This is the outer link of a robot finger. A rod link curls it as the finger closes.

Datum: the joint's axis is y, the finger hangs along −z, and the palm is towards −x.
- The upper bone ends in a fork, 16 mm wide outside, with inner faces at y = ±5.25 and a rounded end of 8 mm radius. It holds a fixed 2.5 mm pin on the axis.
- The rod link lies between y = 3.2 and 4.4. It takes a 2 mm pin at x = −5, z = −4; its other end is at x = 4, z = 36.8.
- The tip curls 85° from rest, until the bone lies against it.
- A grip pad, 16 × 8 × 2.5 mm, sits 35 mm from the axis. At rest it should already face some 20° inwards.

Neighbouring fingers are 19 mm apart. A carried load puts 12 N on the pad. 480 a year, indoors, white.

Joint tongue, tapered tip and pad seat go into one PA12 powder print, painted afterwards.

The tongue must share the fork with the rod link. It runs from y = −4.95 to 3, which leaves 0.3 mm at the fork and 0.2 mm at the link. Its joint hole is 2.7 mm, so it turns on the 2.5 mm pin. The link's pin is bonded into a 2.1 mm hole.

The link's line passes only 4 mm from the joint, so 12 N at 35 mm pulls it with about 105 N. Over 6 mm of a 2 mm pin that is 9 MPa on average. But the link pulls beside the tongue, 3.9 mm from the middle of those 6 mm, which raises the pressure at the hole's edge to about 40 MPa. That is high for nylon and is to be tested.

The tip is 50 mm long and 16 mm wide, which leaves 3 mm to the next finger. It is bent 18° towards the palm. Hollows beside the tongue take the fork's cheeks when the hand makes a fist. The pad sits in a shallow pocket and stands about 1 mm proud, so the silicone touches first.

The model, in build123d:

```python
"""Fingertip. About the middle joint, bent as it hangs."""

import math
from bisect import bisect
from itertools import accumulate
from build123d import *

FINGER_W, FINGER_R, PHALANX, FINGERTIP, TIP_BEND = 16, 8.8, 42, 50, 18
LINK_EYE = (-5, -4)
THUMB_TIP = 39
PAD, PAD_SEAT, PAD_BACK = (16, 8, 2.5), 5.6, 15  # grip pad; its seat, from a finger's axis and from its tip
SERVO_BODY, SERVO_HEAD = (12, 10, 9, 28), (8, -5, 3)  # thick, wide, from, to; radius, from, to
X, Y, Z = Vector(1, 0, 0), Vector(0, 1, 0), Vector(0, 0, 1)
FRONT = Plane.XZ
PLAN = Plane.XY
CUT = Mode.SUBTRACT


def polar(radius, angle):
    return radius * math.cos(math.radians(angle)), radius * math.sin(math.radians(angle))


def belt(*circles):
    """The face inside a belt that runs anticlockwise round circles (x, y, r); r < 0 is a hollow, r = 0 a corner."""
    runs, edges = [], []
    for (ax, ay, ar), (bx, by, br) in zip(circles, circles[1:] + circles[:1]):
        turn = math.atan2(by - ay, bx - ax) - math.acos(max(-1, min(1, (ar - br) / math.hypot(bx - ax, by - ay))))
        out = Vector(math.cos(turn), math.sin(turn))
        runs.append((Vector(ax, ay) + out * ar, Vector(bx, by) + out * br, Vector(-out.Y, out.X)))
    for (a, b, way), (c, _, _) in zip(runs, runs[1:] + runs[:1]):
        edges += [Edge.make_line(a, b)] if (b - a).length > 1e-4 else []
        edges += [Edge.make_tangent_arc(b, way, c)] if (c - b).length > 1e-4 else []
    return Face(Wire(edges))


def slot(length, width, x=0, y=0):
    return belt((x - (length - width) / 2, y, width / 2), (x + (length - width) / 2, y, width / 2))


def prism(plane, face, start, end):
    return Solid.extrude(plane.offset(start) * face, plane.z_dir * (end - start))


def pad(plane, face, start, end, mode=Mode.ADD):
    """Extrudes an outline between two offsets of a plane."""
    extrude(plane.offset(start) * face, end - start, dir=plane.z_dir, mode=mode)


def rod(at, way, d, length):
    return Solid.make_cylinder(d / 2, length, Plane(Vector(at), z_dir=way))


def round_section(z, x0, x1, y0, y1, n, wall, count):
    """A level outline: n = 2 is an ellipse, 6 nearly a rectangle."""
    size = lambda u, v: (abs(u) ** n + abs(v) ** n) ** (1 / n)
    fine = [((x0 + x1 + (x1 - x0 - 2 * wall) * u / size(u, v)) / 2, (y0 + y1 + (y1 - y0 - 2 * wall) * v / size(u, v)) / 2) for u, v in (polar(1, k / 2) for k in range(721))]
    run = [0, *accumulate(math.dist(a, b) for a, b in zip(fine, fine[1:]))]

    def point(k):
        s = run[-1] * (k % count) / count
        i = min(bisect(run, s) - 1, 719)
        return Vector(*(a + (b - a) * (s - run[i]) / (run[i + 1] - run[i]) for a, b in zip(fine[i], fine[i + 1])), z)

    way, half = lambda k: (point(k + 0.05) - point(k - 0.05)) * 10, count // 2
    return Wire([Edge.make_spline([point(a + k) for k in range(half + 1)], [way(a + 0.003), way(a + half - 0.003)], parameters=list(range(half + 1)), scale=False) for a in (count // 8, count // 8 + half)])


def facet_section(z, wide, y0, y1, flat, bevel_x, bevel_y, side, blend, wall):
    """A level outline with a flat front, back and sides, and two facets at each corner, blended into each other."""
    deep = (y1 - y0) / 2 - wall
    quarter = [Vector(flat - 0.3 * wall, -deep), Vector(bevel_x - 0.8 * wall, 0.7 * wall - bevel_y), Vector(wide - wall, 0.3 * wall - side)]
    corners = [Vector(0, -deep - 0.02), *quarter, *(Vector(p.X, -p.Y) for p in quarter[::-1]), Vector(0, deep + 0.02)]
    near = lambda a, b: a + (b - a).normalized() * (blend ** -3 + (0.36 * (b - a).length) ** -3) ** (-1 / 3)
    poles = [corners[0], *(p for a, b, c in zip(corners, corners[1:], corners[2:]) for p in (near(b, a), b, near(b, c))), corners[-1]]
    knots = [0, 0, 0, *range(len(poles) - 2), *[len(poles) - 3] * 3]
    return Wire([Edge.make_bspline([(k * p.X, (y0 + y1) / 2 + k * p.Y, z) for p in poles], knots, 3) for k in (1, -1)])


def even(rows, count):
    """Rows at even steps, on curves that pass through the given ones and never overshoot them."""
    steps = [math.hypot(b[0] - a[0], max(abs(v - u) for u, v in zip(a[1:4], b[1:4]))) for a, b in zip(rows, rows[1:])]
    rates = [[(v - u) / h for u, v in zip(a, b)] for a, b, h in zip(rows, rows[1:], steps)]
    slopes = [rates[0], *([2 * p * q / (p + q) if p * q > 0 else 0 for p, q in zip(a, b)] for a, b in zip(rates, rates[1:])), rates[-1]]
    for i in range(count):
        s, k = i * sum(steps) / (count - 1), 0
        while k < len(steps) - 1 and s > steps[k]:
            s, k = s - steps[k], k + 1
        t, h = s / steps[k], steps[k]
        yield [(1 + 2 * t) * (1 - t) ** 2 * a + t * (1 - t) ** 2 * h * p + t * t * (3 - 2 * t) * b + t * t * (t - 1) * h * q for a, b, p, q in zip(rows[k], rows[k + 1], slopes[k], slopes[k + 1])]


def sculpt(*runs, wall=0, ends=(0, 0), levels=22, points=32):
    """A smooth body through rising rows of round or faceted sections, with a crease between one run of rows and the next.
    With wall it is the room inside; ends moves its lowest and highest row up."""
    z0, z1 = runs[0][0][0], runs[-1][-1][0]
    lift = lambda z: z + ends[0] + (ends[1] - ends[0]) * (z - z0) / (z1 - z0)
    section = lambda z, *sizes: round_section(lift(z), *sizes, wall, points) if len(sizes) == 5 else facet_section(lift(z), *sizes, wall)
    lofts = [Solid.make_loft([section(*row) for row in even(rows, levels)]) for rows in runs]
    return lofts[0] if len(lofts) == 1 else lofts[0].fuse(*lofts[1:]).solid()


def centred(rows):
    """Rows (z, half width, half depth, n) or (z, half width, front, back, n) in the form that sculpt takes."""
    return [(z, -wide, wide, *((-depth[0], depth[0]) if len(depth) == 1 else depth), n) for z, wide, *depth, n in rows]


FINGER_PAD_SEAT, THUMB_PAD_SEAT = (turn * Location(Plane((-PAD_SEAT, 0, PAD_BACK - length), x_dir=Z, z_dir=-X)) for turn, length in ((Rot(0, TIP_BEND, 0), FINGERTIP), (Location(), THUMB_TIP)))


def pad_pocket():
    return prism(PLAN, slot(PAD[0] + 0.6, PAD[1] + 0.6), 0, 5)


CLEVIS = SERVO_BODY[1] / 2 + 0.25


def fingertip_body(length, start, wide):
    rows = [(-length, 2.2, 2.6, 2), (1.5 - length, 4.6, 4.8, 2.2), (5 - length, 6.2, 6.6, 2.5), (-length / 2, 7.6, wide - 0.4, 2.9), (-start, 8.3, wide, 3.4)]
    return sculpt(centred(rows), points=24)


with BuildPart() as tip:
    add(Rot(0, TIP_BEND, 0) * fingertip_body(FINGERTIP, FINGER_R - 0.3, FINGER_W / 2))
    pad(FRONT, belt((0, 0, 7.9), (*polar(14, -90 - TIP_BEND), 6)), -SERVO_HEAD[2], CLEVIS - 0.3)
    add([rod((0, SERVO_HEAD[2], 0), Y, 19, 10), rod((0, 0.3 - CLEVIS, 0), -Y, 19, 10)], mode=CUT)
    add([rod((0, -10, 0), Y, 2.7, 20), rod((LINK_EYE[0], -10, LINK_EYE[1]), Y, 2.1, 20)], mode=CUT)
    curled = belt((0, 0, FINGER_R - 0.5), (*polar(PHALANX, 175), FINGER_R + 0.3))  # room for the phalanx in a fist
    for ends in ((-10, 0.3 - CLEVIS), (CLEVIS - 0.3, 10)):
        pad(FRONT, curled, *ends, CUT)
    add(FINGER_PAD_SEAT * pad_pocket(), mode=CUT)

result = tip.part
```
